Splash water must be kept out of a servo motor's encoder, at the joint between its square plastic cover and the metal end plate. About the motor's axis, the cover is 58.8 mm square with each corner cut back to 19.9 mm one way and 17.8 mm the other; four screws at radius 29.3 mm, the first at 58° and then every 90°, pass through 4.6 mm feet that hold the faces 0.8 mm apart. A 47 mm ring stands up from the end plate inside the joint, and four sunk screw heads in 4.8 mm counterbores lie at radius 30.2 mm, the first at 29.5°. The joint warms with the motor and is opened for repairs; 20,000 motors are built yearly.

The joint is flat and has a fixed gap, so a flat gasket will do. I cut it from 1 mm NBR sheet with a steel-rule die, which costs little and needs no mould. The feet stop the squeeze at 0.2 mm, a fifth of the thickness, however hard the screws are tightened.

- The 47.2 mm hole drops over the end plate's ring, which locates the gasket.
- At each cover screw the outline is cut away round the foot, with 0.15 mm of play. The screws then stand outside the seal, and the gasket need not seal their holes.
- The narrowest web, between such a cut-out and the hole, is 3.2 mm.
- There are no holes over the sunk heads. The rubber lies across them and covers their counterbores.

CAD program (FreeCAD, mm):

```python
"""Cover gasket."""

import math
import FreeCAD as App
import Part
from FreeCAD import Vector

NEST_OD = 47
GASKET_T = 1
GASKET_CORNER = 1
COVER_W = 58.8
COVER_RELIEF = (19.9, 17.8)
COVER_LEDGE_R = 1.5
COVER_SCREW_R = 29.3
COVER_SCREW_ANGLE = 58
COVER_FOOT_D = 4.6


def polar(radius, angle):
    return radius * math.cos(math.radians(angle)), radius * math.sin(math.radians(angle))


def turned(point, angle):
    c, s = polar(1, angle)
    return point[0] * c - point[1] * s, point[0] * s + point[1] * c


def circle_of(radius, count, start=0):
    return [polar(radius, start + 360 * k / count) for k in range(count)]


def repeated(corners, count):
    return [(*turned(c, 360 * k / count), c[2]) for k in range(count) for c in corners]


def outline(corners):
    """A face from corners (x, y) or (x, y, radius), in order."""
    points = [Vector(c[0], c[1], 0) for c in corners]
    ends = []
    for k, corner in enumerate(corners):
        radius, p = corner[2] if len(corner) > 2 else 0, points[k]
        a, b = (points[k - 1] - p).normalize(), (points[(k + 1) % len(points)] - p).normalize()
        half = math.acos(a.dot(b)) / 2
        run = radius / math.tan(half)
        ends.append((p + a * run, p + (a + b).normalize() * (radius / math.sin(half) - radius), p + b * run) if radius else (p,))
    edges = []
    for k, end in enumerate(ends):
        edges.append(Part.LineSegment(ends[k - 1][-1], end[0]).toShape())
        if len(end) == 3:
            edges.append(Part.Arc(*end).toShape())
    return Part.Face(Part.Wire(edges))


COVER_SCREWS = circle_of(COVER_SCREW_R, 4, COVER_SCREW_ANGLE)


def cover_gasket_corners():
    side, (x, y), slot = COVER_W / 2, COVER_SCREWS[0], COVER_FOOT_D / 2 + 0.15
    return repeated([(side, COVER_RELIEF[1], COVER_LEDGE_R), (*COVER_RELIEF, 3), (COVER_RELIEF[0], y - slot, 0.5), (x - slot, y - slot, slot), (x - slot, side, GASKET_CORNER)], 4)


gasket = outline(cover_gasket_corners()).extrude(Vector(0, 0, GASKET_T))
gasket = gasket.cut(Part.makeCylinder(NEST_OD / 2 + 0.1, GASKET_T + 2, Vector(0, 0, -1)))

result = gasket
Part.show(result)
```
